We need the piece that fills the 20 mm margin at each end of a dry-type transformer's output winding and carries the clamping force into the copper. 6 per unit, 1,800 a year; our winding shop has no moulds.

Datum: limb axis, x along the core, z = 0 at the winding's end.
- Inside: glass former, 120 × 124 mm (x × y), corner radius 5.5 mm.
- Below: winding, 152 × 156 mm outside, corner radius 21.5 mm.
- Outside: a 20 mm air duct, with straight spacer sticks running from the winding to the coil's end.
- Above, at z = 20 mm: four blocks, 30 × 50 mm, centred at x = ±40, y = ±93 mm. Allow 2.4 kN on each.
- A flexible 25 mm² silicone lead rises from the copper at x = 12, y = −70 mm.

The hot spot may reach an estimated 145 °C.

The margin has to insulate, carry 2.4 kN at each block and still let a lead out. I chose a closed ring of glass tape, wound on the former beside the winding's layers and impregnated with the coil. It needs no mould.

The ring is 16 mm thick and 20 mm high. Its outside, 152 × 156 mm, is flush with the copper, so the spacer sticks lie straight and the air duct keeps its 20 mm.

Each block overlaps the ring by 10 mm over its 30 mm width. If the ring took a block's whole force, that is 2400 / (30 × 10) = 8 MPa.

The tape is wound round the lead, which leaves an 11 mm hole. A solid 25 mm² core would be 5.6 mm across, which leaves room for strands and silicone. The hole has 2.5 mm of glass on either side and is 7.5 mm clear of the nearest block. The same ring serves both ends.

The part in CadQuery (millimetres):

```python
"""Secondary collar."""

import cadquery as cq

LIMB = 110
STACK = 114
COLLAR = 20
WEDGE_T = 2
FORMER_T = 3
BUILD = 16
LEAD_X = 12
SECONDARY_AT = WEDGE_T + FORMER_T  # the layer's distance from the limb
SECONDARY_LEAD = (LEAD_X, -STACK / 2 - SECONDARY_AT - BUILD / 2)


def frame(length, width, band, thickness, corner):
    """A band of even width round an opening of length x width."""
    opening = cq.Workplane("XY").rect(length, width).extrude(thickness).edges("|Z").fillet(corner)
    return (
        cq.Workplane("XY")
        .rect(length + 2 * band, width + 2 * band)
        .extrude(thickness)
        .edges("|Z")
        .fillet(corner + band)
        .cut(opening)
    )


def layer(distance, thickness, height):
    """One layer of a coil, at this distance from the limb."""
    return frame(LIMB + 2 * distance, STACK + 2 * distance, thickness, height, distance + 0.5)


distance = SECONDARY_AT
lead = SECONDARY_LEAD

result = layer(distance, BUILD, COLLAR).cut(
    cq.Workplane("XY").center(*lead).circle(5.5).extrude(COLLAR)
)
```
